The bottom plate of a driverless forklift's welded frame. It closes the frame from below and ties its uprights together. Datum: x from the centre line, y rearward from the front axle, z from the ground.

- Side plates: inner faces at x = ±457.3.
- Bulkheads standing on it: y = 420 to 435.9 and 1,015 to 1,030.9.
- Two upright cheeks standing on it: x = ±240 to ±259, y = 70 to 420. Each can bring 58 kN along the truck.
- Wheel arches: they come down outside x = ±290 and end at y = 294.35.
- Its top is at z = 114.5, and ground clearance must be at least 100 mm.
- An oil tank's drain plug sits 16 mm above it at x = 0, y = 335. It must be reached, and drained, from below.
- Liquid must not collect under the battery, around y = 730.
- 200 a year.

Everything that meets this plate stands square on it, so it can be one flat piece of S355, laser-cut and welded in, with no folds.

The wheel arches decide the outline. Behind y = 294.35 the plate fills the full 914.6 mm between the side plates. Ahead of that it narrows to a 518.1 mm tongue that ends flush with the cheeks' outer faces and runs to their toes at y = 70. It ties the cheeks along their whole foot and shields what lies between them.

The tongue is the weakest section. Two cheeks at 58 kN give 116,000 / (518.1 x 9.53) = 23 MPa, so strength would allow thinner plate. I keep 9.53 mm for knocks from below, and it leaves 105 mm of ground clearance.

There are three 40 mm holes. Two at x = ±300, y = 730 let liquid out, and one under the tank's plug passes the key and the oil.

The part in build123d (millimetres):

```python
"""Floor. Its underside lies on z = 0, which is 105 mm above the ground."""

from build123d import *

T5 = 4.76
T6 = 6.35
T10 = 9.53
T13 = 12.7
T16 = 15.88
T19 = 19.05
SIDES = (1, -1)  # left, right
HALF_WIDTH = 470
INSIDE = HALF_WIDTH - T13
ARCH = (26, 215)
ARCH_R = 262
ARCH_REAR = ARCH[0] + ARCH_R
FRONT_WALL = 420
REAR_WALL = 1015
WALL_T = T16
CHEEK_TOE = 70
CASE_S = 204
CASE_T = 36
HOUSING_S = CASE_S + CASE_T
TANK_DEEP = 160
CUT = Mode.SUBTRACT


def grid(centre, wide, high=0):
    """Two places side by side, or the four corners of a rectangle."""
    return [(centre[0] + a * wide / 2, centre[1] + b * high / 2) for a in SIDES for b in (SIDES if high else (0,))]


def outline(points, mode=Mode.ADD):
    return Polygon(*points, align=None, mode=mode)


def panel(x0, x1, y0, y1, mode=Mode.ADD):
    return outline([(x0, y0), (x1, y0), (x1, y1), (x0, y1)], mode)


def holes(d, places):
    with Locations(*places):
        Circle(d / 2, mode=CUT)


TANK_Y = FRONT_WALL - T5
TANK_PORT_Y = TANK_Y - TANK_DEEP / 2

with BuildPart() as floor:
    with BuildSketch():
        panel(-INSIDE, INSIDE, ARCH_REAR + T6, REAR_WALL + WALL_T)
        panel(-HOUSING_S - T19, HOUSING_S + T19, CHEEK_TOE, FRONT_WALL)
        holes(40, [*grid((0, 730), 600), (0, TANK_PORT_Y)])
    extrude(amount=T10)

result = floor.part
```
